We need 300 finger grips a year for the two fine screws that aim a laser head, each to sit on a knurled steel stem, 6.08 mm across and 13 mm long, that rises from a 13 mm collar. Beside the upright screw runs a cable boot 15 mm thick, with its axis 13.5 mm above the collar and its near side 10.5 mm from the screw's axis, so fingers reach the grip only from 21 mm up, and 45 mm is the most height there is. Turning takes about 25 N mm and must never need more than 100 N mm, one turn moves the beams 6.3 mm at 4 m, and the grip must shed no particles in a clean room.

Upright, the knob can be held only above the boot, so it is 35 mm tall and offers 14 mm of grip there with the head level. Its side is a barrel, 14 mm across at the ends and 19 mm in the middle, which passes the boot with about 1 mm to spare. At a radius of about 8.6 mm in the grip, 25 N mm needs 25 / 8.6 = 2.9 N at the fingers.

Eighteen flutes, 0.55 mm deep, run from about 12 mm up and out over the top. Turning by one flute moves the beams 6.3 / 18 = 0.35 mm.

Acetal sheds little and gives enough to be pressed on the knurl: 0.08 mm on a 6 mm bore is a stretch of 1.3%. The bore is 15 mm long, 2 mm more than the stem.

A mould would not pay at 300 a year, so the knob is turned from bar and its flutes are milled.

CAD program (CadQuery, mm):

```python
"""Knob."""

import cadquery as cq

STEM_D = 6
KNOB_H = 35
KNOB_SIDE = [(7, 0), (9.5, KNOB_H / 2), (7, KNOB_H)]
KNOB_BORE, KNOB_EDGE = 10, 0.8
KNOB_DEEP = 20
FLUTES, FLUTE_D, FLUTE_DEEP, FLUTE_START = 18, 2, 0.55, 0.38


def flute_path():
    """The arc that the middle of a flute's round follows, as (r, z): from its lower end out over the knob's top."""
    side = cq.Edge.makeThreePointArc(*[cq.Vector(*p) for p in KNOB_SIDE])
    center = side.arcCenter()
    grow = 1 + (FLUTE_D / 2 - FLUTE_DEEP) / side.radius()
    points = [center + (side.positionAt(t) - center) * grow for t in (FLUTE_START, 0.7, 1.04)]
    return [(p.x, p.y) for p in points]


low, middle, high = flute_path()
path = cq.Workplane("XZ").moveTo(*low).threePointArc(middle, high)
start = cq.Plane(origin=(low[0], 0, low[1]), xDir=(0, 1, 0), normal=path.val().tangentAt(0))
flute = (
    cq.Workplane(start)
    .circle(FLUTE_D / 2)
    .sweep(path)
    .union(cq.Workplane(start).sphere(FLUTE_D / 2, angle1=-90, angle2=0))
)

knob = (
    cq.Workplane("XZ")
    .moveTo(*KNOB_SIDE[0])
    .threePointArc(*KNOB_SIDE[1:])
    .lineTo(0, KNOB_H)
    .lineTo(0, 0)
    .close()
    .revolve(360, (0, 0, 0), (0, 1, 0))
    .edges(">Z")
    .chamfer(KNOB_EDGE)
)
knob = (
    knob.faces(">Z")
    .workplane(origin=(0, 0, KNOB_H))
    .cboreHole(STEM_D, KNOB_BORE, KNOB_DEEP)
)
for i in range(FLUTES):
    knob = knob.cut(flute.rotate((0, 0, 0), (0, 0, 1), i * 360 / FLUTES))

result = knob
```
